Between the three arc chambers of a 160 A circuit breaker and the switching mechanism above them lies this deck, of which 100,000 are needed a year. From the centre of the case's back, with y towards the line end, it seats on the base at z 49 mm with screws at x ±15, y -24.6, 27.3 and 39.5; it carries the mechanism frame at z 51.5, with two further screws at x ±15, y -39.2, and an actuator at x -30.5 that slides 1.5 mm, and it holds up live line straps by screws at x 0 and ±30, y 33.4. Below it are pole lids with their tops at z 44.5, load straps with theirs at z 18 near y -31, and a crossbar with 9 mm journals at y 3.5, z 23, whose 1.5 mm links pass up at x ±15; a short circuit puts an estimated 10 bar under about 1,500 mm² per pole, and load-end gas must pass over the lids. From y -32.7 towards the load end stands a trip unit with three transformers, whose leads rise at x 35.5 in a 2.9 mm loom. Above, the deck guides the mechanism's 2 mm cradle at x 0, and stops its trip bar and the actuator's plunger.

Pressure sets the fixing: 1 N/mm² × 1,500 mm² × 3 poles / 6 screws = 750 N on average. The pressure centres near y 9 and the screws near y 14, so the two at y -24.6 take the most, about 950 N each, and they and their threads must hold that. The deck is BMC, which insulates the mechanism from the live parts. Every feature draws up or down, so a two-plate compression mould makes it without slides.

- **Plate and ribs.** The plate is 2.5 mm thick. A rib 4 mm thick and 10.5 mm high crosses it over the line-strap screws, and 2 mm ribs along the sides stiffen it further.
- **Gas duct.** Tongues 4.5 mm deep press on the pole lids and leave the load-end gas a passage of that height.
- **Bulkhead.** A wall 2.1 mm thick, tapering to 1.6 mm, reaches down to z 18. It holds the load straps on their sills and shuts the gas off from the trip unit.
- **Bearings.** Fins enter the base's open bearing slots and close them over the crossbar.
- **Live screws.** The strap screws' holes end blind, 2.2 mm under the tops of their bosses, so no live metal reaches the mechanism.
- **Links.** They pass through slots 2.2 mm wide.

The model, in FreeCAD:

```python
"""Deck."""

import FreeCAD as App
import Part
from FreeCAD import Vector
from math import radians, tan

PITCH = 30
POLES, PARTITIONS, SIDES = (-PITCH, 0, PITCH), (-PITCH / 2, PITCH / 2), (-1, 1)
FLOOR, ROOF, DUCT, SEAT, DECK, RIB_TOP = 3, 43, 44.5, 49, 51.5, 62  # chamber, gas duct over it, deck and its ribs
CHAMBER = 11.6
THROAT = 8.2
BULKHEAD = (-32.5, -30.4)
DRAFT, WALL = 0.5, 2
BAY_BACK = 45
SHELF = 15
DECK_SCREWS = [(x, y) for y in (-24.6, 39.5) for x in PARTITIONS]
FRAME_SCREWS, TIE_SCREWS = ([(x, y) for x in PARTITIONS] for y in (-39.2, 27.3))  # the rear pair goes on into the base
STRAP_SCREWS = [(x, 33.4) for x in POLES]
PILOT = 2.3
AXIS = Vector(3.5, (FLOOR + ROOF) / 2, 0)
STRAP_T = 3
SHAFT_D = 9
CHUTE_IN = 17.5
CHUTE_OUT = 31.5
PAD_TOP = SHELF + STRAP_T
TRIP_BAR = Vector(-37, 70, 0)
LID_IN = -43.7
HOUSING_IN = -33.9
TRIP_X = 41.8
ACTUATOR_X = -30.5
ACTUATOR_Z = 59
PLUNGER_FACE = -28.5
STROKE = 3.8
ACTUATOR_T = 2
ACTUATOR_W = 12.2
COIL_FROM = -16
COIL_TO = 1
ACTUATOR_FRONT, ACTUATOR_BACK = COIL_FROM - ACTUATOR_T, COIL_TO + ACTUATOR_T
SLIDE = 1.5
TRAY = DECK + 1.7
DIVERTER_D = 11
LOOM_D = 2.9
PINCH = 0.2
LANE = 35.5
OUTLET_Y, OUTLET_Z, POST_Y, POST_Z, POST_TOP = -39.2, 54.5, -28, 64, 68
SPRINGS = {  # wire, outside, active coils, free length, fitted length
    "actuator": (0.8, 6, 6, 16, 11)}


def slope(height, angle=DRAFT):
    return height * tan(radians(angle))


def prism(base, top):
    """A solid between two polygons with matching corners."""
    faces = [Part.Face(Part.makePolygon(corners + corners[:1])) for corners in (base, top)]
    for i in range(len(base)):
        faces.append(Part.Face(Part.makePolygon([base[i - 1], base[i], top[i], top[i - 1], base[i - 1]])))
    return Part.Solid(Part.Shell(faces))


def rectangle(us, vs, z, inset=0):
    (x1, x2), (y1, y2) = sorted(us), sorted(vs)
    x1, x2, y1, y2 = x1 + inset, x2 - inset, y1 + inset, y2 - inset
    return [Vector(x1, y1, z), Vector(x2, y1, z), Vector(x2, y2, z), Vector(x1, y2, z)]


def block(us, vs, levels, draft=0):
    """A block between two levels, narrowing toward the end."""
    start, end = levels
    return prism(rectangle(us, vs, start), rectangle(us, vs, end, slope(abs(end - start), draft)))


def rounds(places, d, levels, draft=0):
    start, end = levels
    height, way = abs(end - start), Vector(0, 0, 1 if end > start else -1)
    if draft:
        return [Part.makeCone(d / 2, d / 2 - slope(height, draft), height, Vector(x, y, start), way) for x, y in places]
    return [Part.makeCylinder(d / 2, height, Vector(x, y, start), way) for x, y in places]


def span(half, middle=0):
    return middle - half, middle + half


def pole_outline(inset, end):
    """One side of the plan of a pole under the deck."""
    wide, narrow, step = CHAMBER + 0.25 - inset, THROAT + 0.25 - inset, CHUTE_IN - 0.3 + inset
    return [(wide, -29 + end), (wide, AXIS.x - step), (narrow, AXIS.x - step),
            (narrow, AXIS.x + step), (wide, AXIS.x + step), (wide, BAY_BACK + 0.2 - end)]


def tongue(x, s, z, inset=0):
    corners = pole_outline(inset, inset) + pole_outline(1.4 - inset, inset)[::-1]
    return [Vector(x + s * u, v, z) for u, v in corners]


LEAD_ROOMS = [(span(8, x), (LID_IN, HOUSING_IN), (SEAT, SEAT + 1.1)) for x in POLES]  # for the leads over each transformer

edge, rib, spring_end = TRIP_X + 0.35, span(2, STRAP_SCREWS[0][1]), ACTUATOR_BACK + SPRINGS["actuator"][4]
solids, cuts = [], []

for x in PARTITIONS:  # fins that close the crossbar's bearings
    for s in SIDES:
        solids.append(block(span(0.95, x + s * 5.45), span(SHAFT_D / 2 + 0.25, AXIS.x), (SEAT, AXIS.y + 3.3), DRAFT))
        solids.append(block(span(0.95, x + s * 6.4), span(SHAFT_D / 2 + 0.25, AXIS.x), (SEAT, DUCT + 0.2), DRAFT))
cuts.append(Part.makeCylinder((SHAFT_D + 0.25) / 2, 2 * PITCH, Vector(-PITCH, AXIS.x, AXIS.y), Vector(1, 0, 0)))
solids.append(block(span(edge), (LID_IN + 0.1, BAY_BACK - 0.15), (SEAT, DECK)))
solids.append(block(span(edge), BULKHEAD, (SEAT, PAD_TOP), DRAFT))  # walls off the trip unit, and holds the load straps on their sills
for x in POLES:  # tongues into each pole and its vent plate
    solids.append(block(span(CHAMBER + 0.25, x), (BAY_BACK - 1, BAY_BACK + 1.4), (SEAT, DECK)))
    for s in SIDES:
        solids.append(prism(tongue(x, s, SEAT), tongue(x, s, DUCT, slope(SEAT - DUCT))))
        solids.append(block((x + s * 10, x + s * (CHAMBER + 0.25)), (-31, AXIS.x - CHUTE_OUT - 0.05), (SEAT, PAD_TOP), DRAFT))
solids.append(block(span(edge), rib, (DECK, RIB_TOP), DRAFT))
for s in SIDES:
    solids.append(block((s * (edge - WALL), s * edge), (-34, rib[1]), (DECK, RIB_TOP), DRAFT))
    cuts.append(block(span(1.1, s * PITCH / 2), (-18.5, 0), (DECK, SEAT)))  # lower link
    solids.append(block((s * 1.2, s * 3.5), (7, 11), (DECK, 64), DRAFT))  # cradle guide
for boss in rounds(FRAME_SCREWS, 6.2, (SEAT, SEAT - 7.5), 1):
    solids.append(boss.makeChamfer(0.8, [e for e in boss.Edges if e.CenterOfMass.z < SEAT - 7]))  # they slip past the leads
cuts += rounds(FRAME_SCREWS, PILOT + 0.1, (DECK, DECK - 8.6), DRAFT)
cuts += rounds(DECK_SCREWS + TIE_SCREWS, 3.3, (DECK, SEAT))
solids += rounds(STRAP_SCREWS, 6.4, (SEAT, DUCT), 1)
solids += rounds(STRAP_SCREWS, 7, (DECK, DECK + 4.5), 1)
cuts += rounds(STRAP_SCREWS, PILOT + 0.15, (DUCT, DECK + 2.3), DRAFT)
for room in LEAD_ROOMS:
    cuts.append(block(*room, draft=1))

# passes down over the trip unit's outlet and loom
r = 0.8
sections = []
for z, radius in ((DECK, r), (SEAT, r - slope(DECK - SEAT, 1))):
    core = rectangle(span(3.2, LANE), (-BAY_BACK, OUTLET_Y), z, r)
    sections.append(Part.Face(Part.makePolygon(core + core[:1])).makeOffset2D(radius).Wires[0])
cuts.append(Part.makeLoft(sections, True, True))
solids.append(block(span(2.4, LANE), (OUTLET_Y, OUTLET_Y + WALL), (DECK, OUTLET_Z + 1), 1))  # and closes the outlet

# the moulded fork, into which the leads are pressed
slot, long, prong = (LOOM_D - PINCH) / 2, 3, 2
solids.append(block(span(slot + prong, LANE), span(long / 2, POST_Y), (DECK, POST_TOP), DRAFT))
cuts.append(block(span(slot + slope(POST_TOP - POST_Z), LANE), span(long, POST_Y), (POST_TOP, POST_Z - LOOM_D / 2), DRAFT))
cuts.append(block(span(slot + 0.35, LANE), span(long, POST_Y), (POST_TOP, POST_TOP - 0.5), 45))  # lead-in

# the actuator's tray and its spring's trough
tray = block(span(ACTUATOR_W / 2 + 1.7, ACTUATOR_X), (ACTUATOR_FRONT - 2.5, ACTUATOR_BACK + 3), (DECK, TRAY))
solids.append(tray.cut(block(span(ACTUATOR_W / 2 + 0.2, ACTUATOR_X), (ACTUATOR_FRONT, ACTUATOR_BACK + SLIDE), (DECK, TRAY))))
solids.append(block(span(ACTUATOR_W / 2 + 1, ACTUATOR_X), (COIL_TO - 4, COIL_TO - 1), (DECK, TRAY)))  # saddle for the bobbin
cuts.append(Part.makeCylinder((DIVERTER_D + 2.7) / 2, 4.1, Vector(ACTUATOR_X, COIL_TO, ACTUATOR_Z), Vector(0, -1, 0)))
solids.append(block(span(4.8, ACTUATOR_X), (ACTUATOR_BACK + SLIDE, spring_end + WALL), (DECK, 60), DRAFT))
cuts.append(block(span(3.25, ACTUATOR_X), (ACTUATOR_BACK, spring_end + 0.06), (60, TRAY), DRAFT))
solids.append(block((-edge, ACTUATOR_X - 2.6), (PLUNGER_FACE - STROKE - 4, PLUNGER_FACE - STROKE + 0.03), (DECK, RIB_TOP), DRAFT))  # the plunger's stop
solids.append(block((24, 28.5), (TRIP_BAR.x - 4, TRIP_BAR.x - 1.5), (DECK, TRIP_BAR.y - 2.3), DRAFT))  # the trip bar's stop

result = solids[0].multiFuse(solids[1:]).removeSplitter().cut(cuts).removeSplitter()
Part.show(result)
```
